- Sits between a lifter's arm and its wafer plate, and levels the plate in two directions with hand tools from above, by 3 mrad either way.
- X, Y from the lift rod's axis, Y clockwise from X as seen from above; Z up from the arm's flat bed, which spans X -22 to 34, Y 7 to 114.5.
- Arm threads: M3 at (0.5, 11.3) and (15.5, 11.3), M4 at (-10.5, 96). A rib at Y = 7 has a screw hole at X 24, Z 6.
- Plate: 4 mm thick, underside at Z 8.5, held by M4 countersunk screws at (-15, 84), (-3, 72), (-13, 62), (7, 42). Its root has an 8 mm deep notch on the inner side at Y 34 to 50, and an outer edge along X = 4.6 from Y 51 to 87. The root ends in a straight edge from (-13.3, 25) to (26.9, 44). Two 4.5 mm holes, at (-15.5, 107) and (-10.5, 96), let a hex key through to the seat.
- The wafer lies at Z 14.5.
- Load: 3.3 N, up to 0.6 N m. Vacuum; the rib, foot and pull screws are vented along their axes.
- 300 a year.

Loose jacks would level the plate but let it wander, so the tilt comes from a web in the part itself. Two round-bottomed grooves, 4 mm wide at Y = 17.5, leave it 2 mm thick. I mill the seat from 6061 on both faces, using a ball mill for the grooves.

Beyond the web the underside is cut back by 0.4 mm. Over the 97 mm to the tip that allows 4.1 mrad downward. An M4 push screw and a pull screw near the tip set and hold it. In the foot, two push screws 36 mm apart tilt the seat the other way, with two pull screws between them; 3 mrad takes 0.11 mm of lift. A screw through the rib draws the foot square.

The plate lies in a bed 3.5 mm deep. A key in its inner notch and a 3 mm pin at its outer edge guide it with 0.2 mm of play, and the countersunk screws then centre it. The wall behind the plate's root runs parallel to the root's end and clears it by 0.2 mm all along. Turned only 0.6° steeper about its middle, it would stand 0.24 mm further forward at the plate's outer corner and overlap it by 0.04 mm.

The part in CadQuery (millimetres):

```python
"""Levelling seat. Its top is at z = 0, and z runs down to the arm's bed at z = 12. Two grooves leave a web, about which the screws at its tip tilt the plate; those in its foot tilt it the other way."""

import math
import cadquery as cq

PRESS = 0.03
PITCH = {2: 0.4, 2.5: 0.45, 3: 0.5, 4: 0.7, 5: 0.8, 6: 1}  # ISO 261 coarse
CLEAR = {2.5: 2.9, 3: 3.4, 4: 4.5, 5: 5.5}  # ISO 273 medium
COUNTERBORE = {3: 6, 4: 7.5}
POINT = 0.3  # height of a drill's point, in diameters
SEAT_T = 12
BED_DEPTH = 3.5
TIP_Y, BACK_X, SIDE_X, NECK_X, FOOT_Y = 114.5, -22, 34, -11.3, 7
TIP, SHOULDER, WAIST, KNEE = (-10, TIP_Y), (SIDE_X, 30.5), (NECK_X, 19.5), (BACK_X, 49.5)
ARM_FILLET = 8.5
RIB_SCREW_X, RIB_THREAD_L = 24, 6.5  # it draws the seat's foot against the rib, which sets the plate's direction
SEAT_CORNERS = [(NECK_X, FOOT_Y), (SIDE_X, FOOT_Y), SHOULDER, TIP, (BACK_X, TIP_Y), KNEE, WAIST]
HINGE_Y, HINGE_W, HINGE_T, HINGE_DEPTH, SEAT_GAP = 17.5, 4, 2, 2, 0.4
FOOT_SCREW_Y, FOOT_SINK = 11.3, 3.5
FOOT_SCREWS, FOOT_JACKS = [[(x, FOOT_SCREW_Y) for x in xs] for xs in ((0.5, 15.5), (-6.5, 29.5))]  # two pull screws between two push screws
PUSH_SCREW, PULL_SCREW, PULL_SINK = (-15.5, 107), (-10.5, 96), 8.3
PLATE_SCREWS = [(-15, 84), (-3, 72), (-13, 62), (7, 42)]
KEY_X, KEY_FILLET, KEY_PLAY, KEY_DEPTH = 4.6, 3.5, 0.2, 8
INNER_KEY_Y = 33.7
ROOT_END_YS = (44, 25)
PLATE_PIN_D = 3
PLATE_PIN_Y = 71.5
PLATE_PIN = (KEY_X + KEY_PLAY + PLATE_PIN_D / 2, PLATE_PIN_Y)


def polar(r, angle, centre=(0, 0)):
    return centre[0] + r * math.cos(math.radians(angle)), centre[1] + r * math.sin(math.radians(angle))


def on_line(a, b, y):
    """The point of the line from a to b at that y."""
    return a[0] + (b[0] - a[0]) * (y - a[1]) / (b[1] - a[1]), y


def drill_depth(d, thread_l):
    """How deep the tap drill's full diameter goes under a blind thread."""
    return thread_l + 1.6 * PITCH[d]


def tapped(d, thread_l):
    """The room of a blind tapped hole, going down from z = 0."""
    drill_d, depth = d - PITCH[d], drill_depth(d, thread_l)
    return (
        cq.Workplane("XZ")
        .polyline([
            (0, 0), (d / 2, 0), (d / 2, -thread_l), (drill_d / 2, -thread_l),
            (drill_d / 2, -depth), (0, -depth - POINT * drill_d),
        ])
        .close()
        .revolve(360, (0, 0), (0, 1))
    )


ARM_SLOPE = math.degrees(math.atan2(SHOULDER[0] - TIP[0], TIP[1] - SHOULDER[1]))
INNER_KEY = [on_line(KNEE, WAIST, INNER_KEY_Y), KNEE]
INNER_KEY_ROOTS = [polar(KEY_DEPTH, ARM_SLOPE, p) for p in INNER_KEY]
ROOT_END = [on_line(TIP, SHOULDER, ROOT_END_YS[0]), on_line(KNEE, WAIST, ROOT_END_YS[1])]
END_SLOPE = math.degrees(math.atan2(ROOT_END[0][1] - ROOT_END[1][1], ROOT_END[0][0] - ROOT_END[1][0]))  # the wall keeps to it, and so clears the plate evenly


def seat_lands():
    """What stands up round the plate's root: the wall behind the root's end and the key in its notch, each drawn on past the seat's sides."""
    wall = (
        cq.Workplane("XY")
        .polyline([
            polar(KEY_DEPTH, END_SLOPE, ROOT_END[0]), polar(-KEY_DEPTH, END_SLOPE, ROOT_END[1]),
            (BACK_X, 0), (SIDE_X + KEY_DEPTH, 0),
        ])
        .close()
        .offset2D(-KEY_PLAY)
        .extrude(BED_DEPTH)
    )
    key = (
        cq.Workplane("XY")
        .polyline([
            polar(-KEY_DEPTH, ARM_SLOPE, INNER_KEY[0]), *INNER_KEY_ROOTS,
            polar(-KEY_DEPTH, ARM_SLOPE, INNER_KEY[1]),
        ])
        .close()
        .offset2D(-KEY_PLAY)
        .extrude(BED_DEPTH)
        .edges("|Z").edges(">X or >Y")
        .fillet(KEY_FILLET - KEY_PLAY)
    )
    return wall, key


wall, key = seat_lands()
bed = (
    cq.Workplane("XY")
    .box(4 * SIDE_X, TIP_Y, BED_DEPTH, centered=(True, False, False))
    .translate((0, HINGE_Y, 0))
    .cut(wall)
    .cut(key)
)
gap = (
    cq.Workplane("XY")
    .box(4 * SIDE_X, TIP_Y, SEAT_GAP, centered=(True, False, False))
    .translate((0, HINGE_Y, SEAT_T - SEAT_GAP))
)
grooves = (
    cq.Workplane("YZ")
    .pushPoints([(HINGE_Y, HINGE_DEPTH - SEAT_T / 2), (HINGE_Y, HINGE_DEPTH + HINGE_T + SEAT_T / 2)])
    .slot2D(SEAT_T, HINGE_W, 90)
    .extrude(2 * SIDE_X, both=True)
)
rib_screw = (
    tapped(3, RIB_THREAD_L)
    .rotate((0, 0, 0), (1, 0, 0), 90)
    .translate((RIB_SCREW_X, FOOT_Y, SEAT_T / 2))
)

seat = (
    cq.Workplane("XY")
    .polyline(SEAT_CORNERS)
    .close()
    .extrude(SEAT_T)
    .edges(cq.selectors.NearestToPointSelector((*WAIST, SEAT_T / 2)))
    .fillet(ARM_FILLET)
    .cut(bed)
    .cut(gap)
    .cut(grooves)
    .pushPoints(FOOT_SCREWS).circle(CLEAR[3] / 2).cutBlind(SEAT_T)
    .pushPoints(FOOT_SCREWS).circle(COUNTERBORE[3] / 2).cutBlind(FOOT_SINK)
    .pushPoints([PULL_SCREW]).circle(CLEAR[4] / 2).cutBlind(SEAT_T)
    .pushPoints([PULL_SCREW]).circle(COUNTERBORE[4] / 2).cutBlind(PULL_SINK)
    .pushPoints([PUSH_SCREW, *FOOT_JACKS, *PLATE_SCREWS]).circle(4 / 2).cutBlind(SEAT_T)
    .pushPoints([PLATE_PIN]).circle((PLATE_PIN_D - PRESS) / 2).cutBlind(SEAT_T)
    .cut(rib_screw)
)

result = seat
```
